- Carries the fan behind a chiller's condenser and makes it draw its air through the fins, not round them.
- Datum: the fan's axis; x across, z up, in mm.
- Condenser: two end plates whose rear flanges reach from x ±130 to ±150. They have M4 threads at x ±142, z ±95. The fins end 42 mm in front of these flanges.
- Base and deck: flat faces at z −132 and +132.
- Fan: 1.6 kg, blades 200 across, which reach 9 mm in front of its feet. Its four feet have 5 mm holes on a 250 circle, at 45° to the axes, and rest on the rear face.
- The fan must come off from behind with the condenser in place.
- Filtered room air, warmed to about 36 °C.
- We build 400 chillers a year, with one of these in each.

A flat plate is enough here, because the condenser's end plates already form the sides of the air duct. I laser cut it from 1.2 mm galvanised steel, and it needs no folds.

It is 300 wide, out to the edges of the end plates' flanges, and 262 high. That leaves 1 mm to base and deck, so it drops in easily. The two slits come to 2 × 300 = 600 mm², under 2% of the fan's opening.

The opening is 206 across and leaves 3 mm round the blades. Much more would let air slip back past their tips, and less would risk contact when the cabinet is rolled over a sill.

The fan's four fixing holes are 5.4, for clinch nuts pressed in from the front. Loose nuts there would be out of reach behind the condenser. Between each hole and the opening 125 − 2.7 − 103 = 19 mm of sheet remains, plenty for a 1.6 kg fan. Four 5 mm holes at the sides take the screws into the end plates.

The model, in OpenSCAD:

```openscad
// Shroud. The origin is the cabinet's front left corner on the floor, with y to the rear:
// the fan's axis lies at x 215, z 204, and the plate's front face at y 160.

$fn = 96;

T = 1.2; // sheet
FLANGE = 20;
INSET = 12;
FLOOR = 72;
DECK = 336;
M4_CLEAR = 5;
CLINCH_M4 = 5.4;
CORE_X = 215;
CORE_L = 260;
CORE_Z = (FLOOR + DECK) / 2;
CORE_BACK = 160;
FAN_D = 200;
FAN_CIRCLE = 250;
FAN_BOLTS = [for (a = [45 : 90 : 315]) FAN_CIRCLE / 2 * [cos(a), sin(a)]];
SCREWS = [for (side = [-1, 1], z = [-95, 95]) [side * (CORE_L / 2 + INSET), z]];

module rounded_rectangle(size, r) {
    offset(r) square([size[0] - 2 * r, size[1] - 2 * r], center = true);
}

module pierce(places, d = M4_CLEAR) {
    for (place = places) translate(place) circle(d = d);
}

module shroud() {
    translate([CORE_X, CORE_BACK + T, CORE_Z])
        rotate([90, 0, 0])
            linear_extrude(T)
                difference() {
                    rounded_rectangle([CORE_L + 2 * FLANGE, DECK - FLOOR - 2], 2);
                    circle(FAN_D / 2 + 3, $fn = 360);
                    pierce(SCREWS);
                    pierce(FAN_BOLTS, CLINCH_M4);
                }
}

shroud();
```
